Each terminal in a row carries a small plate for its printed number, fitted by hand and readable from the front; 80,000 a year. It sits on a face sloping at 40°. Measured from the middle of its seat, the terminal has an upright socket 5.1 mm wide and 6.3 mm deep, running from 1.6 mm behind to 4.1 mm in front, with a window 3.2 mm wide through each side wall whose upper edge is 4.8 mm down. From 1.6 to 2.4 mm in front, a guide rib stands 0.8 mm in from each side wall. Terminals stand at 7.5 mm pitch, so neighbouring plates must not touch.

The plate should give the largest flat face the pitch allows, and click in without a tool. Its face is 6.6 x 7 mm and 0.8 mm thick, with ears that widen it to 7.4 mm, so 0.1 mm is left to the next plate.

It is moulded in PA6 V0, which prints well and bends without cracking. Two clips stand upright under the sloping face, 0.7 mm thick and 3 mm wide. Their barbs stand out 0.5 mm and catch 5 mm down, 0.2 mm below the windows' upper edges. Going in, each clip bends about 0.45 mm, a strain of 1.5 x 0.7 x 0.45 / 5² = 1.9% in its middle. At its front edge the slope leaves only 3.7 mm, and the strain nears 1.5 x 0.7 x 0.45 / 3.7² = 3.5%, which unfilled PA6 still bears for a single push.

The clips' ends are tapered both ways so that they find the socket. The mould parts under the face, with a slide for each barb.

CAD program (CadQuery, mm):

```python
"""Marking tag. Origin on the housing's slant."""

import math

import cadquery as cq

PLAY = 0.1
TERM_W = 7.4
SLANT = 40
SOCKET_W = 5
TAG_W = 6.6
TAG_L = 7
TAG_T = 1
TAG_R = 1
TAG_EAR = 4.5
CLIP_W, CLIP_T, CLIP_L, CLIP_BARB, CLIP_NOSE, CLIP_TIP = 3, 0.7, 5, 0.5, 1.1, 1.6

angle = math.radians(SLANT)
slant = cq.Plane(origin=(0, 0, 0), xDir=(1, 0, 0), normal=(0, math.sin(angle), math.cos(angle)))
face = SOCKET_W / 2
rise = CLIP_W / 2 * math.tan(angle)

# pointed, to find its guides
outline = (
    cq.Workplane("YZ")
    .polyline([
        (CLIP_TIP / 2, -CLIP_L - CLIP_NOSE),
        (CLIP_W / 2, CLIP_NOSE - CLIP_L),
        (CLIP_W / 2, -rise),
        (-CLIP_W / 2, rise),
        (-CLIP_W / 2, CLIP_NOSE - CLIP_L),
        (-CLIP_TIP / 2, -CLIP_L - CLIP_NOSE),
    ])
    .close()
    .extrude(TERM_W)
)
clips = (
    cq.Workplane("XZ")
    .polyline([
        (face, CLIP_W),
        (face - CLIP_T, CLIP_W),
        (face - CLIP_T, -CLIP_L - CLIP_NOSE),
        (face, -CLIP_L - CLIP_NOSE),
        (face + CLIP_BARB, -CLIP_L),
        (face, -CLIP_L),
    ])
    .close()
    .extrude(CLIP_W / 2, both=True)
    .intersect(outline)
    .mirror("YZ", union=True)
)

# the plate and its ears lie on the slant but rise straight up
plate = cq.Face.makeFromWires(cq.Workplane(slant).rect(TAG_W, TAG_L).val())
plate = plate.fillet2D(TAG_R, plate.Vertices())
ears = cq.Face.makeFromWires(cq.Workplane(slant).rect(TERM_W, TAG_EAR).val())

result = (
    cq.Workplane(obj=cq.Solid.extrudeLinear(plate, cq.Vector(0, 0, TAG_T)))
    .union(cq.Workplane(obj=cq.Solid.extrudeLinear(ears, cq.Vector(0, 0, TAG_T - 2 * PLAY))))
    .union(clips)
)
```
